- Drop-down door of a trap's timed exit.
- Datum: middle of the hinge line; depth counts outward from the frame's back. The 3 mm pin is 2.65 deep.
- Frame: 1 mm sheet, opening 94 wide. Its knuckles fill x = ±6.5 to ±26.
- Above height 62, rising to 68 over the middle 40 mm, a fixed plate lies at depth 1.0 to 2.2 and is the stop.
- A timer disc, back face at depth 4.8, must hold the top edge. Its rim reaches down to height 70.0 when holding, 74.5 when releasing.
- A 2.5 mm bolt runs across at height 46, depth 4. Its guide has 2.5 mm rivets at x = −2 and 12.5, heights 39 and 53.
- A 0.7 mm spring leg lies at x = 4.7, depth 1.35, up to height 19.
- Push: 50 N outward; with the bolt drawn, 40 N at the top edge against the disc. Outdoors. 30,000 a year.

The hatch must lie inside the frame at its foot and in front of the fixed plate at its top. A joggle of 2.2 mm, the thickness of frame and plate together, does both in one piece of 1 mm galvanised DX51D from a progressive die.

The body is 92 mm wide, 1 mm clear each side. The top narrows to a 26 mm tongue that ends at height 72.8. The disc covers it by 2.8 mm when holding and clears it by 1.7 mm when releasing.

A rib 1.6 mm high stands behind the bolt with 0.15 mm of air, so the bolted hatch can't rattle far. Two knuckles, 19.5 mm wide with a 3.3 mm bore, sit outside the frame's. A lanced bridge takes the spring leg, so it needs no fastener.

CAD program (CadQuery, mm):

```python
"""Hatch."""

import cadquery as cq
from math import cos, radians, sin

PLATE, PLATE_R, HEAVY = 1, 1, 1.2  # sheet of hatch and frame, its bend radius, and the sheet of the fixed plate
HATCH_W = 92
JOGGLE_AT = 57.5
SHOULDER = 64.5
TONGUE_TOP = 72.8
TONGUE_W = 26
INDEX_AT, INDEX = 67.3, (7.5, 2)
PIN_BORE = 3.3
HINGE_WRAP = 270
HINGE_CLEAR = 3
KNUCKLE_W = 19.5
OUTER_KNUCKLE_X = 36.25
POCKET_L = 9.5
HATCH_POCKET = (14, 12)
BOLT_D = 2.5
BOLT_AT = 46
BOLT_OUT = 4
BOLT_PLAY = 0.15
LOOP_RIGHT = 12.5
BED_W = 2
BED_H = BOLT_OUT - BOLT_D / 2 - BOLT_PLAY - PLATE
GUIDE_X = 3.6
GUIDE_W = 29
GUIDE_HOLE = 2.6
GUIDE_RIVETS = [(x, BOLT_AT + y) for x in (-2, LOOP_RIGHT) for y in (7, -7)]  # the bolt's finger loop hangs against the last rivet
HATCH_COIL = (0.7, 2.2, -0.75, 9)
HATCH_SPRING_X = 4.7
POCKET_H = PLATE + HATCH_COIL[0]


def on_bend(center, radius, angle):
    """The (y, z) point of a bend, its angle counted from the bottom (from the top if the radius is negative)."""
    return (center[0] + radius * sin(radians(angle)), center[1] - radius * cos(radians(angle)))


def emboss(body, x, y, length, width, height, t):
    """Presses up a round-ended rib, with walls at 45 degrees."""
    rib = (
        cq.Workplane("XY", origin=(x, y, 0))
        .slot2D(length + 2 * height, width + 2 * height)
        .extrude(height, taper=45)
    )
    return body.union(rib.translate((0, 0, t))).cut(rib)


def pocket(body, x, y, width):
    """A bridge that holds a leg of the hatch spring."""
    profile = [(0, 0), (POCKET_H, POCKET_H), (POCKET_L - POCKET_H, POCKET_H), (POCKET_L, 0)]
    plane = cq.Workplane("XZ", origin=(x - POCKET_L / 2, y, 0))
    window = plane.rect(POCKET_L, PLATE, centered=False).extrude(width / 2, both=True)
    bridge = (
        plane.polyline(profile + [(along, z + PLATE) for along, z in reversed(profile)])
        .close()
        .extrude(width / 2, both=True)
    )
    return body.cut(window).union(bridge)


# the sheet, with its joggle
slope = (PLATE + HEAVY - (2 * PLATE_R + PLATE) * (1 - cos(radians(45)))) / sin(radians(45))
tongue_y = JOGGLE_AT + (2 * PLATE_R + PLATE) * sin(radians(45)) + slope * cos(radians(45))
lower = (JOGGLE_AT, PLATE + PLATE_R)
upper = (tongue_y, PLATE + HEAVY - PLATE_R)
outer_r = PLATE_R + PLATE
hatch = (
    cq.Workplane("YZ")
    .moveTo(HINGE_CLEAR, 0)
    .lineTo(JOGGLE_AT, 0)
    .threePointArc(on_bend(lower, outer_r, 22.5), on_bend(lower, outer_r, 45))
    .lineTo(*on_bend(upper, -PLATE_R, 45))
    .threePointArc(on_bend(upper, -PLATE_R, 22.5), on_bend(upper, -PLATE_R, 0))
    .lineTo(*on_bend(upper, -outer_r, 0))
    .threePointArc(on_bend(upper, -outer_r, 22.5), on_bend(upper, -outer_r, 45))
    .lineTo(*on_bend(lower, PLATE_R, 45))
    .threePointArc(on_bend(lower, PLATE_R, 22.5), on_bend(lower, PLATE_R, 0))
    .lineTo(HINGE_CLEAR, PLATE)
    .close()
    .extrude(HATCH_W / 2, both=True)
)

# the tongue, with its index slot
side = [(HATCH_W / 2, tongue_y), (HATCH_W / 2, SHOULDER), (TONGUE_W / 2, TONGUE_TOP)]
top = (
    cq.Workplane("XY", origin=(0, 0, PLATE + HEAVY))
    .polyline(side + [(-x, y) for x, y in reversed(side)])
    .close()
    .extrude(PLATE)
    .edges("|Z")
    .edges("not <Y")
    .fillet(4)
)
index = (
    cq.Workplane("XY", origin=(0, INDEX_AT, PLATE + HEAVY))
    .slot2D(*INDEX, angle=90)
    .extrude(PLATE)
)
hatch = hatch.union(top.cut(index))

# the bed of the bolt, and the rivet holes of its guide
hatch = emboss(hatch, GUIDE_X, BOLT_AT, GUIDE_W + BED_W, BED_W, BED_H, PLATE)
hatch = hatch.cut(cq.Workplane("XY").pushPoints(GUIDE_RIVETS).circle(GUIDE_HOLE / 2).extrude(PLATE))

# the hinge knuckles
bore_r = PIN_BORE / 2
knuckle_r = bore_r + PLATE
pin = (0, knuckle_r)
for x in (-OUTER_KNUCKLE_X, OUTER_KNUCKLE_X):
    knuckle = (
        cq.Workplane("YZ", origin=(x, 0, 0))
        .moveTo(HINGE_CLEAR, 0)
        .lineTo(0, 0)
        .threePointArc(on_bend(pin, knuckle_r, -HINGE_WRAP / 2), on_bend(pin, knuckle_r, -HINGE_WRAP))
        .lineTo(*on_bend(pin, bore_r, -HINGE_WRAP))
        .threePointArc(on_bend(pin, bore_r, -HINGE_WRAP / 2), (0, PLATE))
        .lineTo(HINGE_CLEAR, PLATE)
        .close()
        .extrude(KNUCKLE_W / 2, both=True)
    )
    hatch = hatch.union(knuckle)

hatch = pocket(hatch, HATCH_SPRING_X, *HATCH_POCKET)

result = hatch
```
